- Interrupts the light beam of a limit sensor when a carriage passes the end of its working travel.
- Fixed to the carriage's upright side face by two M3 threads, 15 apart along the travel. Datum: midway between them, on the face.
- The sensor's fork is 4 wide, and its middle lies 0.6 out from the face. The fork's mouth is 11 below the datum, its floor 17.5 below.
- There is a sensor at each end, and both must trip at equal distances from the datum.
- Once the beam is broken, the carriage may run 9 mm further before a rubber stop, and then squeeze that stop. The beam must stay broken.
- Speed up to 500 mm/s.
- 75 a year, for a dry room.

The fork's middle is 0.6 from the carriage's face. A flat sheet 1.21 thick, screwed to that face, is therefore centred in the fork with 1.4 free on each side. No bend is needed: the flag is a laser-cut T of stainless 304, which needs no coating.

The head is 25 x 10 with two 3.4 holes. The blade hangs 16 below the screw line. It enters the fork by 5 and stays 1.5 off its floor.

The blade's width comes from the overrun. It is 12 wide, 6 to each side of the datum, so both sensors trip alike. After 9 mm of overrun, 3 of blade is still left for the squeeze of the stop. Whether that is enough at full speed must be tested. Corners are rounded, 2 on the head and 1 on the blade, for the fitter's hands.

The part in CadQuery (millimetres):

```python
"""Short flag. The origin is the brief's datum; y runs up, z out from the carriage's face."""

import cadquery as cq

CLEAR = {3: 3.4, 4: 4.5, 5: 5.5, 6: 6.6, 8: 9}  # ISO 273 medium
FLAG_SHEET = 1.21
FLAG_PITCH = 15
FLAG_DROP = 16
SHORT_BLADE = (-6, 6)

blade = (
    cq.Workplane("XY")
    .center(sum(SHORT_BLADE) / 2, -FLAG_DROP / 2)
    .box(SHORT_BLADE[1] - SHORT_BLADE[0], FLAG_DROP, FLAG_SHEET, centered=(True, True, False))
    .edges("|Z")
    .fillet(1)
)

head = FLAG_PITCH / 2 + 5
flag = (
    cq.Workplane("XY")
    .box(2 * head, 10, FLAG_SHEET, centered=(True, True, False))
    .edges("|Z")
    .fillet(2)
    .union(blade)
    .faces(">Z")
    .workplane(origin=(0, 0, FLAG_SHEET))
    .rarray(FLAG_PITCH, 1, 2, 1)
    .hole(CLEAR[3])
)

result = flag
```
